- Hangs the barrel end of a grapple's jaw cylinder on its pin.
- Datum: the pin's centre.
- Pin 70 mm, in a pressed-in bush of 85 mm outside diameter.
- The cylinder's flat end cap, 168 mm across, lies 75 mm from the datum; the eye is fixed to it for good.
- Fixed bosses on either side leave 82 mm.
- Grease enters from the side, through an M10 × 1 nipple.
- Load along the cylinder: 870 kN pull at worst, 431 kN push. The eye swings slowly.
- Mud and stone dust. Two per grapple, 240 a year.

The bosses allow 82 mm, so I use 80 mm plate and keep 1 mm on each side. With an outer radius of 70 mm round the 85 mm bore, the two flanks have 2 × 27.5 × 80 = 4,400 mm². The nipple's hole takes about 270 of that, and 870 kN gives 211 MPa. S355 bears that and welds well to the cap.

Plate this thick is flame-cut. The foot is 96 mm wide, inside the round cap, so there is a ledge for a fillet all round. A fillet alone is a poor path for 870 kN, so both long edges of the foot are bevelled by 20 mm and filled.

The nipple's hole is drilled square to the cylinder, where it stays reachable, and runs into the bore. The bore is finished after welding, because the heat pulls it out of round.

The model, in build123d:

```python
"""Cylinder eye. The pin runs along Z and the cap lies toward -Y; the origin is on the pin's axis at one face of the plate, so the datum is at z = 40."""

from collections import namedtuple
from math import asin, atan2, cos, dist, radians, sin, tan
from build123d import *

def polar(r, angle):
    return r * cos(radians(angle)), r * sin(radians(angle))


Bore = namedtuple("Bore", "at way d depth thread thread_depth seat", defaults=(None, 0, None))
Thread = namedtuple("Thread", "d pitch drill")
M10_FINE = Thread(10, 1, 9)  # DIN 71412 grease nipple
LARGEST_TWIST_DRILL = 25  # wider holes have flat floors
UP = (0, 0, 1)


def tapped(at, way, thread, thread_depth, depth=None, seat=None):
    return Bore(at, way, thread.drill, depth or thread_depth, thread, thread_depth, seat)


def radial(r, angle, z):
    """Mouth and way of a hole that goes toward the axis."""
    return (*polar(r, angle), z), (*polar(-1, angle), 0)


EYE_BUSH_D = 85
EYE_R, EYE_W, EYE_FOOT, EYE_FOOT_W = 70, 80, 75, 96
EYE_BEVEL = 20


def tangent(a, b):
    """Ends of the line from circle a to circle b, each (x, y, r); a positive r lies to the left of the line."""
    heading = atan2(b[1] - a[1], b[0] - a[0]) - asin((b[2] - a[2]) / dist(a[:2], b[:2]))
    return [Vector(x + r * sin(heading), y - r * cos(heading)) for x, y, r in (a, b)]


def wrapped(circles):
    """The face inside a band laid anticlockwise round circles (x, y, r): r = 0 is a corner, a negative r a hollow."""
    lines = [tangent(a, b) for a, b in zip(circles, circles[1:] + circles[:1])]
    edges = []
    for (start, end), (onward, _) in zip(lines, lines[1:] + lines[:1]):
        edges.append(Edge.make_line(start, end))
        if (onward - end).length > 1e-6:
            edges.append(Edge.make_tangent_arc(end, end - start, onward))
    return Face(Wire(edges))


def half_section(points):
    """The face through (radius, height) points, to be revolved about Z."""
    return Face(Wire.make_polygon([(r, 0, z) for r, z in points]))


def drill_point(d):
    return 0 if d > LARGEST_TWIST_DRILL else d / 2 / tan(radians(59))


def drill(holes):
    """Cuts holes in the part that is being built; threads are plain, at their major diameter."""
    tools = []
    for hole in holes:
        steps = [hole.seat, hole.thread and (hole.thread.d, hole.thread_depth), (hole.d, hole.depth)]
        points, reached = [(0, -1)], -1
        for d, depth in filter(None, steps):
            points += [(d / 2, reached), (d / 2, depth)] if depth > reached else [(d / 2, depth)]
            reached = depth
        points.append((0, reached + drill_point(hole.d)))
        tools.append(Plane(hole.at, z_dir=hole.way) * Solid.revolve(half_section(points), 360, Axis.Z))
    add(tools, mode=Mode.SUBTRACT)


def weld_bevels(y, thickness, size, reach):
    """Bevels both faces of the plate that is being built, along its foot at y."""
    with BuildSketch(Plane.YZ, mode=Mode.PRIVATE) as grooves:
        with Locations((y, 0), (y, thickness)):
            RegularPolygon(size, 4)
    extrude(grooves.sketch, amount=reach, both=True, mode=Mode.SUBTRACT)


CYLINDER_EYE_HOLES = [tapped(*radial(EYE_R, 0, EYE_W / 2), M10_FINE, 12, 32, (18, 1))]


def eye_outline(foot):
    with BuildSketch() as outline:
        add(wrapped([(0, 0, EYE_R), (-EYE_FOOT_W / 2, -foot, 0), (EYE_FOOT_W / 2, -foot, 0)]))
        Circle(EYE_BUSH_D / 2, mode=Mode.SUBTRACT)
    return outline.face()


with BuildPart() as eye:
    extrude(eye_outline(EYE_FOOT), amount=EYE_W, dir=UP)
    weld_bevels(-EYE_FOOT, EYE_W, EYE_BEVEL, EYE_R)
    drill(CYLINDER_EYE_HOLES)

result = eye.part
```
